This piece braces the open left side of a 3D printer's steel case against racking and must still let people see in. Quantity: 400 a year.

Datum: the frame's rear face, the deck's top and the side wall's inner face. The wall (1.5 mm DC01) is open from the rear to 351 forward, and from the deck to 273 up. A band lies above that. A gusset in the brace's plane has its lower edge on the 45° line from (351 forward, 0 up) to (78, 273), between 197 and 285 up.

The brace also carries:
- the rear cover, by two M3 screws from behind, 26.5 inboard, at 15 and 156 up;
- a cable shelf on its inner face, 20 to 139 forward, 191 to 202 up;
- two cable clips 30 wide, centred 18.5 forward, at 65 and 160 up.

Load: 50 N fore and aft at the top. Indoor use.

A sheet with a diagonal does the bracing and leaves most of the side open. It is 1.5 mm DC01 like the wall, laser cut, folded, welded in and coated with the case.

The sheet stands on the deck and laps the top band by 12 for spot welds. A four-cornered window, 247 x 159, leaves a 45° strut 25 wide. The strut carries 50 x √2 = 71 N. As a flat strip 225 long it would buckle at π² x 210,000 x 7.2/225² = 295 N. The 8.5 fold along its free edge raises that and gives hands a smooth edge.

The window starts 35 forward, so the clips, which end at 33.5, have metal behind them. Its upper edge slopes and stays below the shelf's flange.

The rear edge is folded inward to 40 from the case's outside. Two 4.2 holes there take M3 clinch nuts for the rear cover.

The model, in CadQuery:

```python
"""Left panel. The brief's datum lies at x = -195, y = -183.5, z = 55; +x is forward, +y inboard, +z up."""

import math
import cadquery as cq

REAR = (-1, 0, 0)
T = 1.5
BEND = 2 * T
EDGE_BREAK = 0.3  # brushed off the case's free edges, on both faces
CLINCH_HOLE = 4.2
FRONT_X, REAR_X, SIDE_Y = 196, -195, 185
DECK_Z = 55
BAND_Z = 328
RIM = 40
PANEL_RETURN = 8.5
LAP = 12
OPEN_X, OPEN_Y = FRONT_X - RIM, SIDE_Y - RIM
WALL_Y = SIDE_Y - T
DIAGONAL = OPEN_X + DECK_Z  # x + z along the side panel's 45 degree edge
WINDOW = [(-160, 88), (87, 88), (-72, 247), (-160, 220)]
REAR_SCREWS = [(-157, z) for z in (70, 211)]


def flange(start, end, a, b, width):
    """A right-angle bend about the line from start to end, between the outward directions a and b,
    with a flat of the given width beyond it, its free edges broken."""
    line = cq.Vector(end) - cq.Vector(start)
    mid = math.sqrt(0.5)
    return (
        cq.Workplane(cq.Plane(origin=start, xDir=a, normal=cq.Vector(a).cross(cq.Vector(b))))
        .moveTo(0, T)
        .threePointArc((T * mid, T * mid), (T, 0))
        .lineTo(BEND, 0)
        .threePointArc((BEND * mid, BEND * mid), (0, BEND))
        .lineTo(EDGE_BREAK - width, BEND)
        .lineTo(-width, BEND - EDGE_BREAK)
        .lineTo(-width, T + EDGE_BREAK)
        .lineTo(EDGE_BREAK - width, T)
        .close()
        .extrude(line.Length)
    )


x, y, out = REAR_X + BEND, -(WALL_Y - BEND), (0, -1, 0)
slant = cq.Vector(1, 0, 1).normalized()
line = DIAGONAL - BEND * math.sqrt(2)
foot, head = cq.Vector(line - DECK_Z, y, DECK_Z), cq.Vector(line - BAND_Z + BEND, y, BAND_Z - BEND)

window = (
    cq.Sketch()
    .polygon([*WINDOW, WINDOW[0]])
    .vertices("not <Y")
    .fillet(15)
    .reset()
    .vertices("<Y")
    .fillet(6)
    .reset()
)
wall_plane = cq.Workplane("XZ", origin=(0, -(WALL_Y - T), 0))
wall = (
    wall_plane
    .polyline([(x, DECK_Z), (foot.x, DECK_Z), (line - BAND_Z - LAP, BAND_Z + LAP), (x, BAND_Z + LAP)])
    .close()
    .extrude(T)
    .cut(wall_plane.placeSketch(window).extrude(T))
)
# both rims of the window
wall = (
    wall.faces("|Y")
    .edges(cq.selectors.BoxSelector((-165, -190, 80), (95, -175, 255), boundingbox=True))
    .chamfer(EDGE_BREAK)
)

rear = flange((x, y, BAND_Z), (x, y, DECK_Z), out, REAR, -OPEN_Y - y)
screws = cq.Workplane("YZ", origin=(REAR_X, 0, 0)).pushPoints(REAR_SCREWS).circle(CLINCH_HOLE / 2).extrude(T)
diagonal = flange(foot, head, out, slant, PANEL_RETURN - BEND)

result = wall.union(rear.cut(screws)).union(diagonal)
```
